A tap changer has 17 positions. This part turns with its position shaft and presses one switch at the first tap and another at the last, which stops the motor from going further.

Datum: the shaft's axis, and the plane in which the rollers run.

- Shaft: 12 mm, level, turning 20° a tap, 160° each way from the middle tap. A 4 mm cross hole lies 11 mm from the plane and is upright at the middle tap; it takes a pin 20 mm long.
- Switches: below the shaft, 17 mm to each side, moving straight up and down. Rollers 10 mm across and 4 wide; free, their axes lie 42 mm below the shaft's.
- Pressed: 3 to 4.5 mm. Free at every other tap.
- In a dry, heated cabinet. 60 a year.

At the middle tap the lobe should point straight up; then an end tap brings it 20° short of straight down, over one roller. A disc 80 mm across just misses the free rollers, by about 0.3 mm. The lobe rises 3.5 mm above it and presses the roller in by 3.4.

It must also let go within one tap. The lobe has a 10 mm radius and lifts the roller only within 15° of its middle, against 20° a step. Hollows of 6 mm radius at its feet let the 5 mm roller follow without jamming.

The disc is 8 mm wide, twice the roller. A hub 20 mm across and 14 long carries the cross hole, so the 20 mm pin ends flush.

Acetal slides well on steel rollers without grease, and the forces are small. The blank is turned with its hub, and the lobe is then milled round the edge.

CAD program (OpenSCAD, mm):

```openscad
// Limit cam. Its lobe presses one limit switch in at the first tap and the other at the last.

$fn = 192;

GEAR_BORE = 12.02;
GEAR_HUB_D = 20;
GEAR_HUB_L = 14;
GEAR_PIN_D = 4;
CAM_LIFT = 3.5;
LIMIT_CAM_D = 80;
LIMIT_CAM_W = 8;
LOBE_R = 10;
ROLLER_D = 10;

GEAR_HUB_Z = LIMIT_CAM_W / 2;
GEAR_PIN_Z = GEAR_HUB_Z + GEAR_HUB_L / 2;

eps = 0.01;

module section() {
    fillet_r = ROLLER_D / 2 + 1;
    offset(r = -fillet_r)
        offset(delta = fillet_r)
            union() {
                circle(d = LIMIT_CAM_D);
                translate([LIMIT_CAM_D / 2 + CAM_LIFT - LOBE_R, 0])
                    circle(r = LOBE_R);
            }
}

module pinned_hub() {
    end = GEAR_HUB_Z + GEAR_HUB_L;
    difference() {
        union() {
            children();
            translate([0, 0, GEAR_HUB_Z - eps])
                cylinder(d = GEAR_HUB_D, h = GEAR_HUB_L + eps);
        }
        cylinder(d = GEAR_BORE, h = 2 * (end + eps), center = true);
        translate([0, 0, GEAR_PIN_Z])
            rotate([0, 90, 0])
                cylinder(d = GEAR_PIN_D, h = 2 * GEAR_HUB_D, center = true);
    }
}

pinned_hub()
    linear_extrude(height = LIMIT_CAM_W, center = true)
        section();
```
